The leg of a walking toy, which is also a general rod of its building system. Measure down from the top joint's axis.

- At 0: a peg that turns, joining the leg to a rocker.
- At 40 mm: a crank pin that turns, on a 10 mm crank at 42 rpm.
- At 10 mm: a button that holds a decorative skin. At 20 mm, on the front legs: a skin's tab, 6.2 mm wide.
- The foot touches the floor some 25 mm below the crank pin, at changing angles.
- System rules: 10 mm square section; holes of 7.2 mm every 10 mm; in both faces an 8 mm counterbore, 1.1 mm deep, for the pegs' collars and snap lips.
- Worst load: 18 N across the leg at the crank pin while the foot is held.
- Dry pivots, pushed together and pulled apart by children.
- Four per toy, 200,000 a year.

A seven-hole rod 70 mm long does it: joints at the first and fifth holes, and a foot beyond the seventh. Both ends are rounded to 5 mm radius, so the foot rolls as the leg tilts and the top end swings freely.

With the foot held, 18 N at 40 mm of a 65 mm span bends the leg by 18 x 25 x 40 / 65 = 277 N mm. The section through a hole has about 1.4 mm left on each side and a modulus near 95 mm³, so the stress is under 3 MPa. ABS is ample.

The mould parts through the middle of the holes, with 0.8 degrees of draft toward each face. Every hole is therefore the same from both sides, and the rod cannot be fitted the wrong way round. Between the holes the corners would be thick, so triangular pockets 3.5 mm deep core them out from both faces, leaving about 1 mm toward the side.

CAD program (build123d, mm):

```python
"""Leg. It lies along +x, which is down, from the top joint's axis at x = 0; z = 0 is the middle of its thickness."""

import math
from build123d import *

PITCH = 10                       # hole to hole
ROD = 10                         # section of rods and frames
HOLE = 7.2
MOUTH, MOUTH_DEPTH, LEAD = 8, 1.1, 0.2   # counterbore that takes a peg's collar or lip
POCKET_W, POCKET_H, POCKET_DEPTH, POCKET_WALL = 3, 2.1, 3.5, 1   # triangular core-outs between the holes
DRAFT = 0.6
ROD_DRAFT = 0.8
WALL = 1.5


def outline(corners):
    """A face through corners (x, y, radius)."""
    ring = list(corners)
    if sum(a[0] * b[1] - a[1] * b[0] for a, b in zip(ring, ring[1:] + ring[:1])) < 0:
        ring.reverse()
    points, ends, edges = [Vector(x, y) for x, y, _ in ring], [], []
    for k, (at, (*_, radius)) in enumerate(zip(points, ring)):
        back, on = (points[k - 1] - at).normalized(), (points[(k + 1) % len(ring)] - at).normalized()
        setback = radius / math.tan(math.radians(back.get_angle(on)) / 2)
        ends.append((at + back * setback, at + on * setback))
        if k:
            edges.append(Edge.make_line(ends[k - 1][1], ends[k][0]))
        if radius:
            edges.append(Edge.make_tangent_arc(ends[k][0], -back, ends[k][1]))
    return Face(Wire([*edges, Edge.make_line(ends[-1][1], ends[0][0])]))


def turned(points, mode=Mode.ADD):
    """Revolves a profile of (r, z) about z."""
    with BuildSketch(Plane.XZ) as profile:
        Polygon(*points, align=None)
    return revolve(profile.sketch, Axis.Z, mode=mode)


def lean(height, draft=DRAFT):
    return height * math.tan(math.radians(draft))


def hole_radius(depth, grip=0.0):
    """Radius of a peg hole at a depth under its face, or of the peg that grips there."""
    return (HOLE + grip) / 2 - lean(depth - MOUTH_DEPTH, ROD_DRAFT)


def peg_hole(thick):
    """A peg hole along z with a counterbore in each face, as a tool to subtract."""
    face, floor = thick / 2, thick / 2 - MOUTH_DEPTH
    half = [(HOLE / 2, floor), (MOUTH / 2 - lean(MOUTH_DEPTH, ROD_DRAFT), floor), (MOUTH / 2, face - LEAD), (MOUTH / 2 + LEAD, face), (0, face)]
    return turned([(hole_radius(face), 0), *half, *[(r, -z) for r, z in reversed(half)]], Mode.PRIVATE)


def perforate(holes, gaps, thick):
    """Peg holes at holes, and at each gap (a Location between two holes) a pair of triangular core-outs in both faces."""
    hole = peg_hole(thick)
    with Locations(*holes):
        add(hole, mode=Mode.SUBTRACT)
    base = ROD / 2 - POCKET_WALL
    corner = outline([(-POCKET_W / 2, base, 0), (0, base - POCKET_H, 0), (POCKET_W / 2, base, 0)]).face()
    pocket = extrude(Pos(0, 0, thick / 2) * -corner, amount=min(POCKET_DEPTH, thick / 2 - WALL / 2), taper=ROD_DRAFT, mode=Mode.PRIVATE)
    with Locations(*[gap * Rot(0, over, turn) for gap in gaps for over in (0, 180) for turn in (0, 180)]):
        add(pocket, mode=Mode.SUBTRACT)


count = 7
thick = ROD

with BuildPart() as rod:
    with BuildSketch():
        with Locations(((count - 1) * PITCH / 2, 0)):
            SlotCenterToCenter((count - 1) * PITCH, ROD)
    extrude(amount=thick / 2, both=True, taper=ROD_DRAFT)
    perforate([(k * PITCH, 0) for k in range(count)], [Pos((k + 0.5) * PITCH, 0) for k in range(count - 1)], thick)

result = rod.part
```
